A drone's removable leg plugs into this socket, which stays on the aircraft; 600 a year, wet and gritty. Take the centre of its lower face as datum, z up the strut and x outboard: the strut leans 25°, and the bracket's level underside crosses its axis at z = 37, with two M5 screws from above at x = −7, y ±8 that enter 9 mm; from below come a 23.9 mm spigot, 27 mm long, whose flange bears on the face, and an M42 × 2 union collar that reaches up to z = 10. A 4 mm dowel at x = −16 must stand 3 mm out of the face, and an M3 key screw with a 6 mm collar points inward from the +x side at z = 17, its shoulder 18 mm from the axis; a landing puts 500 N up and 250 N outward on the leg 231 mm below.

Most of this is round about the strut, so it is turned from 6061 bar, thread and bore in one go. Then the top is milled off at 25°, which lets a straight leg hang from a level bracket.

The 24 mm bore is 27.5 mm deep, half a millimetre more than the spigot, so the flange always bears on the face and never the spigot's end. Above the thread the outside drops to 38 mm, which leaves a 7 mm wall and lets the collar pass.

The landing tries to tip the socket about the outer edge of its seat: 107 N·m over 28 mm, or about 1.9 kN on each M5 screw. They have over 10 mm of full thread, and their slanting holes end outside the bore. An 8 mm spot face seats the key screw. The dowel's hole is reamed for a press fit and kept free of anodising.

The part in CadQuery (millimetres):

```python
"""Leg socket."""

import math
import cadquery as cq

ARM_Z = 365
PITCH = {3: 0.5, 4: 0.7, 5: 0.8}
LEG_SCREW_IN = 9
EDGE = 0.5  # lead-in chamfers
SKID_X = 275
LEG_LEAN = 25
CUSHION_D = 64
SKID_Z = CUSHION_D / 2
LEG_FACE = 231
SPIGOT_D = 24
SPIGOT_L = 27
KEY_Z = 17
KEY_SEAT = 18
KEY_SEAT_D = 8
DOWEL_X = -16
DOWEL_L = 10
DOWEL_OUT = 3
DOWEL_SEAT = 3.97
LEG_SOCKET_D, LEG_THREAD, LEG_THREAD_L = 38, 42, 8  # M42 x 2
LEG_SOCKET_L = 48  # before its top is cut at the strut's lean
BRACKET_SEAT = -90
LEG_SCREW_X, LEG_SCREW_Y = 154, 8


def tan(degrees):
    return math.tan(math.radians(degrees))


BODY = cq.Location((0, 0, ARM_Z))
SIDES = {"right": cq.Location((0, 0, 0)), "left": cq.Location((0, 0, 0), (0, 0, 1), 180)}
LEGS = {side: turn * cq.Location((SKID_X, 0, SKID_Z), (0, 1, 0), -LEG_LEAN) for side, turn in SIDES.items()}
LEG_SEAT = (LEGS["right"] * cq.Location((0, 0, LEG_FACE))).inverse * BODY * cq.Location((LEG_SCREW_X, 0, BRACKET_SEAT))  # on the leg socket


def tap_depths(d, engaged):
    """Depth of the full thread and of the drilled hole for a screw that enters so far."""
    thread = engaged + 2 * PITCH[d]
    return thread, thread + 3 * PITCH[d]


def drill_point(d, depth, angle=140):
    return [(d / 2, -depth), (0, -depth - d / 2 / tan(angle / 2))]


def drilled(d, depth):
    """A blind hole, down from z = 0."""
    return turned([(0, 0), (d / 2, 0), *drill_point(d, depth, 118)])


def tapped(d, engaged):
    """A blind tapped hole, down from z = 0."""
    (thread, depth), core = tap_depths(d, engaged), d - PITCH[d]
    return turned([(0, 0), (d / 2, 0), (d / 2, -thread), (core / 2, -thread), *drill_point(core, depth)])


def turned(profile):
    """A round body from (radius, place along the axis)."""
    return cq.Workplane("XZ").polyline(profile).close().revolve(360, (0, 0, 0), (0, 1, 0))


LEG_SOCKET_OUTSIDE = [(LEG_THREAD / 2 - 1.2, 0), (LEG_THREAD / 2, 1.2), (LEG_THREAD / 2, LEG_THREAD_L - 1),
                      (LEG_SOCKET_D / 2, LEG_THREAD_L - 1 + (LEG_THREAD - LEG_SOCKET_D) / 2), (LEG_SOCKET_D / 2, LEG_SOCKET_L)]
LEG_SOCKET_INSIDE = [(SPIGOT_D / 2 + EDGE, 0), (SPIGOT_D / 2, EDGE), (SPIGOT_D / 2, SPIGOT_L + EDGE)]

socket = turned([(0, SPIGOT_L + EDGE), *LEG_SOCKET_INSIDE[::-1], *LEG_SOCKET_OUTSIDE, (0, LEG_SOCKET_L)])
above_seat = (
    cq.Workplane(cq.Plane(LEG_SEAT))
    .rect(3 * LEG_THREAD, 3 * LEG_THREAD)
    .extrude(LEG_SOCKET_L)
)
socket = socket.cut(above_seat)

for y in (-LEG_SCREW_Y, LEG_SCREW_Y):
    screw_hole = tapped(5, LEG_SCREW_IN).val().moved(LEG_SEAT * cq.Location((0, y, 0)))
    socket = socket.cut(cq.Workplane(obj=screw_hole))

key_plane = cq.Workplane("YZ", origin=(KEY_SEAT, 0, KEY_Z))
socket = socket.cut(key_plane.circle(KEY_SEAT_D / 2).extrude(LEG_SOCKET_D))
socket = socket.cut(key_plane.circle(3 / 2).extrude(-KEY_SEAT))

dowel_hole = (
    drilled(DOWEL_SEAT, DOWEL_L - DOWEL_OUT + 1)
    .rotate((0, 0, 0), (1, 0, 0), 180)
    .translate((DOWEL_X, 0, 0))
)
socket = socket.cut(dowel_hole)

result = socket
```
